- Stands on a mobile robot's rear deck, and holds the parts that find and lock a bin trolley overhead.
- Datum: deck top, midway between two locking pins; y toward the tail.
- Deck: 4 mm steel plate, 387 mm wide, from y −234 to +140. Beyond it are only plastic covers, out to y +220.
- Pins: 25 mm, at x ±148, rising from actuators below. Each slides in a bush with a 32 mm sleeve and a 58 mm flange, held by three M4 screws on a 46 mm circle. The bush needs 1 mm of adjustment each way.
- Two guide posts, 30 mm across, each on an M8 bolt, at y +135 and +205.
- An M12 sensor looks up at x 30, y −80.
- The trolley's catch plate passes 113 mm above the deck. It can push a post or pin with 320 N.
- 60 a year.

The rear guide post has to stand past the end of the deck, over covers that can't carry anything. So the part is a channel that straddles the pins, with a flat tongue reaching out behind it. It is one laser-cut blank of 4 mm S235 with two bends, welded to the deck along both feet.

The channel is 372 mm wide outside, 182 mm long and 64 mm high. That puts the bushes' seats 49 mm below the catch plate, which keeps the lever on the pins short.

The tongue narrows from 240 to 80 mm. At the rear post it is 97 mm wide. A push of 320 N, 50 mm above it, gives 16 N m. With the 9 mm bolt hole taken off, that is about 70 MPa, well under the steel's 235.

The holes for the bushes are 34 mm, so each bush can be set on its own pin before its screws are tightened.

CAD program (build123d, mm):

```python
"""Bridge. A channel for the pins' bushes, with a tongue that carries the guide posts out to the tail.

Drawn in the robot's own coordinates: the datum, on the deck's top midway between the pins, is at (0, 660, 262).
"""

from math import radians, sin, tan
from build123d import *

CLEAR = {2.5: 2.9, 3: 3.4, 4: 4.5, 5: 5.5, 6: 6.6, 8: 9, 10: 11}
TAIL_Y = 880
BASE_TOP = 262
PIN_X = 148
PIN_Y = 660
BRIDGE_TOP = 326
BRIDGE_T = 4
BRIDGE_Y = (560, 742)
BRIDGE_W = 182
BUSH_PCD = 46
BUSH_FLOAT = 2
GUIDES_Y = (795, 865)
TROLLEY_SENSOR = (30, 580)
BRIDGE_TONGUE = (240, 80)  # its width at the root and at the tail
HIGH = (Align.CENTER, Align.CENTER, Align.MAX)
CUT = Mode.SUBTRACT
FRONT = Plane.XZ


def outline(corners, plane=Plane.XY):
    """A face through corners (a, b) or (a, b, radius)."""
    points, turns = [Vector(c[:2]) for c in corners], []
    for k, here in enumerate(points):
        radius = corners[k][2] if len(corners[k]) > 2 else 0
        back, ahead = ((points[n % len(points)] - here).normalized() for n in (k - 1, k + 1))
        half = radians(back.get_angle(ahead)) / 2
        turns.append((here + back * (radius / tan(half)), here + (back + ahead).normalized() * (radius / sin(half) - radius), here + ahead * (radius / tan(half))) if radius else (here,))
    edges = []
    for turn, following in zip(turns, turns[1:] + turns[:1]):
        edges += [Edge.make_three_point_arc(*turn)] if len(turn) > 1 else []
        if (following[0] - turn[-1]).length > 1e-6:
            edges.append(Edge.make_line(turn[-1], following[0]))
    face = Face(Wire(edges))
    return (face if face.normal_at().Z > 0 else -face).moved(plane.location)


def inset(line, by, closed=False):
    """The corners moved to the left of their line; radii follow."""
    moved = []
    for k, (a, b, *radius) in enumerate(line):
        here = Vector(a, b)
        before = (here - Vector(line[k - 1][:2])).normalized() if k or closed else None
        after = (Vector(line[(k + 1) % len(line)][:2]) - here).normalized() if k + 1 < len(line) or closed else before
        before = after if before is None else before
        shift = Vector(-before.Y - after.Y, before.X + after.X) * (by / (1 + before.dot(after)))
        moved.append((a + shift.X, b + shift.Y, *(r - by if before.cross(after).Z > 0 else r + by for r in radius)))
    return moved


def strip(line, thickness, plane=Plane.XY):
    """The section of a bent sheet, whose thickness lies to the left of the line."""
    return outline(list(line) + inset(line, thickness)[::-1], plane)


def circle_of(count, pcd, z=0, phase=0):
    return [Rot(0, 0, phase + 360 * k / count) * Pos(pcd / 2, 0, z) for k in range(count)]


def drill(places, d, depth):
    with Locations(*places):
        Cylinder(d / 2, depth, align=HIGH, mode=CUT)


BRIDGE_LINE = [(-BRIDGE_W, BASE_TOP), (-BRIDGE_W, BRIDGE_TOP - BRIDGE_T, BRIDGE_T), (BRIDGE_W, BRIDGE_TOP - BRIDGE_T, BRIDGE_T), (BRIDGE_W, BASE_TOP)]
GUIDES, SENSOR_SEAT = [Pos(0, y, BRIDGE_TOP) for y in GUIDES_Y], Pos(*TROLLEY_SENSOR, BRIDGE_TOP)

root, tip = (wide / 2 for wide in BRIDGE_TONGUE)
with BuildPart() as part:
    extrude(strip(BRIDGE_LINE, BRIDGE_T, FRONT.offset(-BRIDGE_Y[1])), BRIDGE_Y[1] - BRIDGE_Y[0])
    extrude(outline([(-root, BRIDGE_Y[1]), (root, BRIDGE_Y[1]), (tip, TAIL_Y, 20), (-tip, TAIL_Y, 20)], Plane.XY.offset(BRIDGE_TOP)), -BRIDGE_T)
    for x in (-PIN_X, PIN_X):
        drill([Pos(x, PIN_Y, BRIDGE_TOP)], 32 + BUSH_FLOAT, BRIDGE_T)
        drill([Pos(x, PIN_Y) * p for p in circle_of(3, BUSH_PCD, BRIDGE_TOP)], 4, BRIDGE_T)
    drill(GUIDES, CLEAR[8], BRIDGE_T)
    drill([SENSOR_SEAT], 12.3, BRIDGE_T)

result = part.part
```
